The short-circuit release of a breaker pole has a coil that pulls a steel plunger toward a fixed core. This part carries the flux back around the outside of the coil. Measure from the coil's axis, and along it from the core's shoulder (0).
- Core: shoulder 6.3 mm in diameter at 0. Its 4 mm neck passes through this part and is riveted over.
- Coil: 11.5 mm outside, from 0.25 to 17.7.
- Bobbin: 8 mm outside, pushed in from the far end through this part.
- A flat copper horn, 7.4 mm from the axis, is soldered to this part's back.
- Ribs of the case stand 12.2 mm apart across it. Another copper part starts at 19.8.
- Magnetics: 9.6 turns, 80 A, 2.9 mm gap, 5.7 mm plunger.
- 400,000 needed yearly.

A U of soft steel strip, pierced, parted and bent in one stamping tool, closes the flux path on three sides and leaves the fourth open for the coil to slide in.

Flux sets the section. 80 A × 9.6 turns across 2.9 mm gives about 0.33 T, or 8.5 µWb over the plunger's 25.5 mm². The back, 12 × 1.21 mm, then runs at 0.6 T, which leaves room for leakage and the current's peak before the steel saturates.

The legs are 18.0 mm apart inside, 0.3 more than the coil's far end needs. The back's inner face clears the coil by 0.4 mm. One leg has a 4.1 mm hole for the core's neck, the other an 8.1 mm hole for the bobbin. Both legs reach 6 mm past the axis, so steel surrounds each hole, and their free corners are rounded to 3 mm. The inner bend radius is 0.7 mm.

CAD program (build123d, mm):

```python
"""Yoke, drawn in the breaker pole's frame.

The coil's axis runs along y at x = 32.3, z = 0; the core's shoulder (0) lies at y = 50.21, and the coil's far end toward +y.
"""

from math import atan2, cos, degrees, dist, hypot, radians, sin, tan
from build123d import *

def polar(r, angle, centre=(0, 0)):
    return centre[0] + r * cos(radians(angle)), centre[1] + r * sin(radians(angle))


def heading(a, b):
    return degrees(atan2(b[1] - a[1], b[0] - a[0]))


DRAFT = 0.6
PLAY = 0.1
STRIP_T = 1.21
COIL_U = 32.3
YOKE_V, YOKE_TOP, YOKE_BACK, YOKE_HALF, YOKE_R = 49, 69.4, 24.9, 6, 0.7
BOBBIN_D = 8
NECK_D = 4
YOKE_CORNER = 3
YOKE_LOW, YOKE_HIGH, YOKE_MID = YOKE_V + STRIP_T / 2, YOKE_TOP - STRIP_T / 2, YOKE_BACK + STRIP_T / 2
YOKE_LINE = [(COIL_U + YOKE_HALF, YOKE_LOW), (YOKE_MID, YOKE_LOW), (YOKE_MID, YOKE_HIGH), (COIL_U + YOKE_HALF, YOKE_HIGH)]
CUT = Mode.SUBTRACT


def turn_at(a, b, c):
    return (heading(b, c) - heading(a, b) + 180) % 360 - 180


def outline(*corners):
    """A face through corners (x, y) or (x, y, radius)."""
    marks = []
    for a, b, c in zip(corners[-1:] + corners[:-1], corners, corners[1:] + corners[:1]):
        r, turn = b[2] if len(b) > 2 else 0, turn_at(a, b, c)
        back, inward = r * tan(radians(abs(turn) / 2)), heading(a, b) + turn / 2 + (90 if turn > 0 else -90)
        marks.append([polar(back, heading(b, a), b), polar(hypot(r, back) - r, inward, b), polar(back, heading(b, c), b)])
    arcs = [Edge.make_three_point_arc(*m) for m in marks if dist(m[0], m[2]) > 1e-6]
    lines = [Edge.make_line(m[2], n[0]) for m, n in zip(marks, marks[1:] + marks[:1]) if dist(m[2], n[0]) > 1e-6]
    face = Face(Wire.combine(lines + arcs)[0])
    return face if face.normal_at().Z > 0 else -face


def disc(centre, r):
    return Face(Wire.make_circle(r, Plane(origin=(*centre, 0))))


def band(line, t, r=0):
    """The edge-on face of a strip t thick along a middle line, with inner bend radius r."""
    turns = [0] + [turn_at(*line[i - 1:i + 2]) for i in range(1, len(line) - 1)] + [0]
    ways = [heading(*line[:2])] + [heading(a, b) for a, b in zip(line, line[1:])]
    left, right = ([(*polar(t / 2 / cos(radians(turn / 2)), way + turn / 2 + 90 * side, p), (r + t * (turn * side < 0)) if r and turn else 0)
                    for p, way, turn in zip(line, ways, turns)] for side in (1, -1))
    return outline(*left, *right[::-1])


def prism(face, z0, z1, lean=DRAFT):
    """The face extruded from z0 to z1, narrowing toward z1 by the draft."""
    solid = Solid.extrude(Pos(Z=z0) * face, (0, 0, z1 - z0))
    sides = [f for f in solid.faces() if abs(f.normal_at().Z) < 0.5]
    return solid.draft(sides, Plane((0, 0, z0), z_dir=(0, 0, z1 - z0)), lean) if lean else solid


def slab(face, z0, z1):
    return prism(face, z0, z1, 0)


def along_v(u):
    return Plane((u, 0, 0), x_dir=(1, 0, 0), z_dir=(0, 1, 0))


with BuildPart() as yoke:
    add(slab(band(YOKE_LINE, STRIP_T, YOKE_R), -YOKE_HALF, YOKE_HALF))
    fillet(yoke.edges().filter_by(Axis.Y).group_by(Axis.X)[-1], YOKE_CORNER)
    add([along_v(COIL_U) * slab(disc((0, 0), (d + PLAY) / 2), v - 2, v + 2) for d, v in ((NECK_D, YOKE_V), (BOBBIN_D, YOKE_TOP))], mode=CUT)

result = yoke.part
```
